Job: hold one end of a rocking shaft above a flat aluminium base. The shaft's axis is 39 mm above the base. Its spherical bearing is 35 mm outside, with an outer ring 12 wide, and is centred 11 mm outboard of plane A. A lever swings 2 mm inboard of plane A, and the shaft ends 22 mm outboard of it. The bearing goes in from the inboard side and must not move outboard under load. The base has two holes for M8 screws from below, 15 mm either side of the shaft's axis, and a 6 mm dowel hole midway between them, all 11 mm outboard of plane A. Another screw's head comes within 25 mm of the shaft's axis on one side. The load is up to 4.3 kN in any direction across the shaft. Four per robot make 800 a year.

A push of 4.3 kN at 39 mm height tries to tip the block with 168 N m. Over a 48 mm foot that puts about 4 kN on the far M8 screw, easily held in 6061-T6, where the threads are 16 mm deep, twice the screw's diameter. The bearing presses on its seat with 4,300/(35 x 12) = 10 MPa. So aluminium is enough, and I mill the block from plate in two holdings.

It is 22 mm thick, and its round head and straight sides have a half-width of 24 mm, which just passes the neighbouring screw head. The seat is 34.98 mm, for a press fit, and 17 deep, with a small lead-in. It ends on a shoulder round a 30 mm eye. That depth puts the bearing's centre over the middle of the foot, in line with screws and dowel. The foot's holes are made in a jig that takes the block by its bearing seat, so axis and dowel agree.

CAD program (FreeCAD, mm):

```python
"""Bearing block. The bearing goes in from the inboard side, z = BLOCK_W, and stops on a shoulder.
That side lies in plane A. The shaft's axis is the z axis, which points inboard, and y points up."""

import FreeCAD as App
import Part
from FreeCAD import Vector

SIDES = (1, -1)  # left, right
DOWN = Vector(0, 0, -1)
LEAD = 0.5
PITCH = {3: 0.5, 4: 0.7, 5: 0.8, 6: 1, 8: 1.25, 10: 1.5}
DOWEL_D = 6
DOWEL_DEEP = 9
BEARING_D = 35
BEARING_FIT = 0.02  # m6 on the shaft, N7 in the block; the two bearings of a shaft locate it between their shoulders
BLOCK_SEAT_D = BEARING_D - BEARING_FIT
BLOCK_R, BLOCK_H, BLOCK_W, BLOCK_SEAT, BLOCK_EYE, BLOCK_PITCH, BLOCK_THREAD = 24, 39, 22, 17, 30, 30, 16


def blind_thread(d, deep):
    """A tapped blind hole down from z = 0, with its longer core hole, as a cutter."""
    core, end = round(d - PITCH[d] + 0.01, 1) / 2, deep + 3 * PITCH[d]
    thread = Part.makeCylinder(d / 2, deep, Vector(0, 0, 0), DOWN)
    drill = Part.makeCylinder(core, end - deep, Vector(0, 0, -deep), DOWN)
    tip = Part.makeCone(core, 0, 0.6 * core, Vector(0, 0, -end), DOWN)
    return thread.fuse(drill).fuse(tip)


def dowel_hole(d=DOWEL_D):
    """A reamed blind hole down from z = 0 for half of a dowel, as a cutter."""
    r = d / 2
    lead = Part.makeCone(r + LEAD, r, LEAD, Vector(0, 0, 0), DOWN)
    hole = Part.makeCylinder(r, DOWEL_DEEP - LEAD, Vector(0, 0, -LEAD), DOWN)
    tip = Part.makeCone(r, 0, 0.6 * r, Vector(0, 0, -DOWEL_DEEP), DOWN)
    return lead.fuse(hole).fuse(tip)


def block_outline():
    left, right = Vector(-BLOCK_R, 0, 0), Vector(BLOCK_R, 0, 0)
    arc = Part.Arc(right, Vector(0, BLOCK_R, 0), left).toShape()
    sides = Part.makePolygon([left, Vector(-BLOCK_R, -BLOCK_H, 0), Vector(BLOCK_R, -BLOCK_H, 0), right])
    return Part.Face(Part.Wire([arc] + sides.Edges))


foot = App.Placement(Vector(0, -BLOCK_H, BLOCK_W / 2), App.Rotation(Vector(1, 0, 0), 90))

block = block_outline().extrude(Vector(0, 0, BLOCK_W))
block = block.cut(Part.makeCylinder(BLOCK_EYE / 2, BLOCK_W))
block = block.cut(Part.makeCylinder(BLOCK_SEAT_D / 2, BLOCK_SEAT, Vector(0, 0, BLOCK_W - BLOCK_SEAT)))
block = block.cut(Part.makeCone(BLOCK_SEAT_D / 2, BLOCK_SEAT_D / 2 + LEAD, LEAD, Vector(0, 0, BLOCK_W - LEAD)))
for s in SIDES:
    place = foot * App.Placement(Vector(s * BLOCK_PITCH / 2, 0, 0), App.Rotation())
    block = block.cut(blind_thread(8, BLOCK_THREAD).transformed(place.toMatrix()))
block = block.cut(dowel_hole().transformed(foot.toMatrix()))

result = block.removeSplitter()
Part.show(result)
```
